This plate closes a vacuum's fan chamber from below and carries the filter and the shut-off seat. Origin on the fan axis at the plate's upper face, z up, mm.
- Fan: 42 eye in 0.8 sheet, lower face at z = 4.4, 24,000 rpm. Little air may leak back round the eye.
- Chamber wall: 2.5 thick, edge at z = 2.7. Its inner radius is 58 at the tongue, 63 at 180°, 68 at 248° and 78 at 25°; from there it slants straight in to a 43 wide end at y = 95 (x = ±21.5), and runs straight back along x = −21.5 to the tongue. A 5 × 4 sponge strip seals it.
- Bosses end at z = 0: radius 87 at 210° and 330°, and (±38, 92). Three more, at 30°, 150° and 270°, also hold the filter cage.
- The cage, bore 117.6, hangs at z = −2.5.
- A flat-topped float, 64 across, shuts the intake at z = −10.5.
- Up to 14 kPa pulls it down.
- 4.2 × 16 screws. 200,000 a year.

The collar's fit in the fan's eye and the sponge seal both depend on this plate staying flat, so I mould it in PP-GF30, which is much stiffer than plain PP. It is 2.5 mm thick. Suction pulls on it with at most 0.021 m² × 14 kPa = 295 N, about 42 N for each of seven screws.

A collar 40.8 mm across stands up into the fan's eye, 1 mm past the sheet. The 0.6 mm gap keeps air from going round again. Two screw holes are a close 4.6 mm to centre it; the other five are 5 mm.

Below, the same 37 mm passage ends in a 2 mm wide ring at z = −10.5, the float's seat. A 117 mm spigot centres the cage, and twelve radial ribs join seat and spigot.

On top, two low ribs follow the chamber wall and form a 4.6 mm groove, which grips the 5 mm strip.

Every feature draws along the axis, so the mould needs no slides.

The part in FreeCAD (millimetres):

```python
"""Fan cover."""

import math
import FreeCAD as App
import Part
from FreeCAD import Vector

WALL, THIN, RIB = 2.5, 2, 1.4
DRAFT, SLIGHT = 1, 0.6  # as a rule; on ribs and in bores
CLEAR = 4.6
SEAL_H = 4
FLOOR_Z = 10
MOTOR_Z = 14
TONGUE_R, VOLUTE, VOLUTE_H, DUCT_W, DUCT_END = 58, [(63, 180), (68, 248), (78, 385)], 21, 43, 95
FAN_GROOVE = (-0.8, 3.8)
FAN_BOSS_R, CAGE_ANGLES, FAN_ANGLES, TAIL_BOSS = 87, (30, 150, 270), (210, 330), (38, 92)
SPACER_L = 11.5
FAN_WASHER = (8.4, 24, 2)
EYE_D = 42
EYE_GAP = 0.6
EYE_LAP = 1
FAN_T = 0.8
BLADE_H = 8
FAN_COVER_R, SEAT_D, SEAT_H = 84, 37, 10.5
COLLAR_R = 61
CEILING = FLOOR_Z - WALL
FAN_Z = CEILING - VOLUTE_H
HUB_Z = MOTOR_Z - SPACER_L - FAN_WASHER[2] - FAN_T
SHROUD_Z = HUB_Z - BLADE_H - FAN_T


def tan(angle):
    return math.tan(math.radians(angle))


def polar(r, angle):
    return r * math.cos(math.radians(angle)), r * math.sin(math.radians(angle))


CAGE_BOSSES = [polar(FAN_BOSS_R, a) for a in CAGE_ANGLES]
FAN_BOSSES = [polar(FAN_BOSS_R, a) for a in FAN_ANGLES] + [(s * TAIL_BOSS[0], TAIL_BOSS[1]) for s in (-1, 1)]


def post(d, z0, z1, draft=SLIGHT):
    """A drafted round: d across at z0, wider toward z1."""
    h = abs(z1 - z0)
    return Part.makeCone(d / 2, d / 2 + h * tan(draft), h, Vector(0, 0, z0), Vector(0, 0, z1 - z0))


def block(w, l, z0, z1, draft=SLIGHT):
    """A drafted box: w x l at z0, wider toward z1."""
    grow = 2 * abs(z1 - z0) * tan(draft)
    rings = []
    for z, g in ((z0, 0), (z1, grow)):
        x, y = (w + g) / 2, (l + g) / 2
        corners = [(-x, -y), (x, -y), (x, y), (-x, y), (-x, -y)]
        rings.append(Part.makePolygon([Vector(cx, cy, z) for cx, cy in corners]))
    return Part.makeLoft(rings, True, True)


def tangent_arc(edge, end):
    """An arc that runs on smoothly from the end of an edge."""
    start = edge.valueAt(edge.LastParameter)
    tangent = edge.tangentAt(edge.LastParameter)
    chord = end - start
    toward = tangent + chord / chord.Length  # halfway between tangent and chord
    middle = start + toward * (chord.Length / toward.dot(toward))
    return Part.Arc(start, middle, end).toShape()


def volute(grow, z0, z1, draft):
    """The spiral fan chamber and its way to the blower port."""
    rings = []
    for z, g in ((z0, grow), (z1, grow + abs(z1 - z0) * tan(draft))):
        half, spiral = DUCT_W / 2 + g, [Vector(*polar(r + g, a), z) for r, a in VOLUTE]
        start = Vector(-half, math.sqrt((TONGUE_R + g) ** 2 - half ** 2), z)
        right = Vector(half - g / 2, DUCT_END + g, z)
        left = Vector(-half, DUCT_END + g, z)
        arc = Part.Arc(start, spiral[0], spiral[1]).toShape()
        rings.append(Part.Wire([
            arc,
            tangent_arc(arc, spiral[2]),
            Part.LineSegment(spiral[2], right).toShape(),
            Part.LineSegment(right, left).toShape(),
            Part.LineSegment(left, start).toShape(),
        ]))
    return Part.makeLoft(rings, True, True)


def spiral_rib(span, z0, z1):
    """A drafted rib along the fan chamber's outline, rooted at z0."""
    return volute(span[1], z0, z1, -SLIGHT).cut(volute(span[0], z0, z1, SLIGHT))


def upright_edges(plate):
    return [e for e in plate.Edges if e.BoundBox.ZLength > WALL / 2]


def on_rim(edge):
    c = edge.CenterOfMass
    return abs(math.hypot(c.x, c.y) - FAN_COVER_R) < 0.01 and abs(c.y) > 1


def rounds(points, d, h):
    """Cylinders that reach from z = 0 down to -h."""
    return [Part.makeCylinder(d / 2, h, Vector(x, y, -h)) for x, y in points]


tail_w, tail_l = 2 * TAIL_BOSS[0] + 14, 58
tail = Part.makeBox(tail_w, tail_l, WALL, Vector(-tail_w / 2, TAIL_BOSS[1] - 20 - tail_l / 2, -WALL))
tail = tail.makeFillet(7, upright_edges(tail))

plate = Part.makeCylinder(FAN_COVER_R, WALL, Vector(0, 0, -WALL))
plate = plate.multiFuse([tail] + rounds(CAGE_BOSSES + FAN_BOSSES[:2], 14, WALL)).removeSplitter()
plate = plate.makeFillet(3, [e for e in upright_edges(plate) if on_rim(e)])

# groove for the seal
for span in ((FAN_GROOVE[0] - RIB, FAN_GROOVE[0]), (FAN_GROOVE[1], FAN_GROOVE[1] + RIB)):
    plate = plate.fuse(spiral_rib(span, 0, SEAL_H))

# spigot for the cage
spigot = post(2 * (COLLAR_R - WALL), -WALL, -SEAT_H, -DRAFT).cut(
    post(2 * (COLLAR_R - WALL - THIN), -WALL, -SEAT_H, DRAFT)
)
plate = plate.fuse(spigot)

rib = block(COLLAR_R - SEAT_D / 2 - WALL - THIN, RIB, 1 - SEAT_H, -WALL, DRAFT)
rib = rib.translated(Vector((COLLAR_R + SEAT_D / 2 - WALL) / 2, 0, 0))
ribs = [rib.rotated(Vector(0, 0, 0), Vector(0, 0, 1), i * 360 / 12) for i in range(12)]
plate = plate.multiFuse(ribs)

plate = plate.fuse(post(SEAT_D + 2 * THIN, -SEAT_H, -WALL, DRAFT))  # the float's seat
top = SHROUD_Z - FAN_Z + FAN_T + EYE_LAP
plate = plate.fuse(post(EYE_D - 2 * EYE_GAP, top, 0))  # a collar runs in the impeller's eye, so that little air goes round again
plate = plate.cut(post(SEAT_D, -SEAT_H, top))

plate = plate.cut(rounds(CAGE_BOSSES + FAN_BOSSES[2:], CLEAR + 0.4, SEAT_H))
plate = plate.cut(rounds(FAN_BOSSES[:2], CLEAR, SEAT_H))  # these two centre the collar

result = plate.removeSplitter()
Part.show(result)
```
